A small servo tilts an underwater camera inside a dry housing. We need the gear on the servo's output.

It meshes one to one with a brass spur gear on the camera's axle: module 1, 20 teeth, 20° pressure angle, 5 wide, teeth thinned by 0.1. The centres are 20 apart. The axle can shift 0.6 either way along its axis.

The servo's output is a 25-tooth spline, 4.98 over the tips, 4.48 across the roots and 4.8 long, with an M3 thread in its end and a plain shoulder of 4.98 diameter behind it. The gear should go on by hand, as the servo is sometimes replaced.

Torque is 0.1 N m in normal use and 0.3 at stall. Nobody can oil it once the housing is closed. Need: 100 a year.

There is no oil, and the mate is brass, so I make this gear of acetal, which runs dry. I turn the blank, broach the bore and hob the teeth.

Ratio and centres give module 1 with 20 teeth. The teeth are thinned by 0.1, as the mate's are; that leaves about 1° of play at the camera but no binding in the cold. The width is 5. When the axle has shifted by 0.6, 4.4 still mesh. At stall the tooth force is 0.3 / 0.01 = 30 N, and 30 / (4.4 × 1 × 0.32) = 21 MPa at the root, about a third of what acetal yields at.

The bore is a 25-tooth spline, 5.0 over the tips, so it slides on by hand. It runs right through, as a broach needs. The gear is 0.2 longer than the servo's spline, so an M3 screw clamps it against the shoulder.

The part in CadQuery (millimetres):

```python
"""Servo gear."""

from math import acos, cos, degrees, radians, sin, tan
import cadquery as cq

MODULE = 1
TEETH = 20
BACKLASH = 0.1
GEAR_W = 5
SPLINE_D = 5
SPLINE_ROOT = 4.5
SPLINE_TEETH = 25


def polar(r, angle):
    return (r * cos(radians(angle)), r * sin(radians(angle)))


def spur_teeth():
    pitch_r = MODULE * TEETH / 2
    base_r, root_r, tip_r = pitch_r * cos(radians(20)), pitch_r - 1.25 * MODULE, pitch_r + MODULE
    involute = lambda r: degrees(tan(acos(min(1, base_r / r))) - acos(min(1, base_r / r)))
    half = lambda r: 90 / TEETH - degrees(BACKLASH / 2 / pitch_r) + involute(pitch_r) - involute(r)
    radii = [base_r + (tip_r - base_r) * k / 4 for k in range(5)]
    teeth = cq.Workplane("XY").moveTo(*polar(root_r, -half(base_r)))
    for k in range(TEETH):
        a = 360 * k / TEETH
        teeth = (
            teeth.lineTo(*polar(base_r, a - half(base_r)))
            .spline([polar(r, a - half(r)) for r in radii[1:]], includeCurrent=True)
            .threePointArc(polar(tip_r, a), polar(tip_r, a + half(tip_r)))
            .spline([polar(r, a + half(r)) for r in radii[-2::-1]], includeCurrent=True)
            .lineTo(*polar(root_r, a + half(base_r)))
            .threePointArc(polar(root_r, a + 180 / TEETH), polar(root_r, a + 360 / TEETH - half(base_r)))
        )
    return teeth.close()


def spline_corners():
    return [polar(d / 2, 180 * k / SPLINE_TEETH) for k, d in enumerate([SPLINE_D, SPLINE_ROOT] * SPLINE_TEETH)]


spline_hole = cq.Workplane("XY").polyline(spline_corners()).close().extrude(GEAR_W)
gear = spur_teeth().extrude(GEAR_W).cut(spline_hole)

result = gear
```
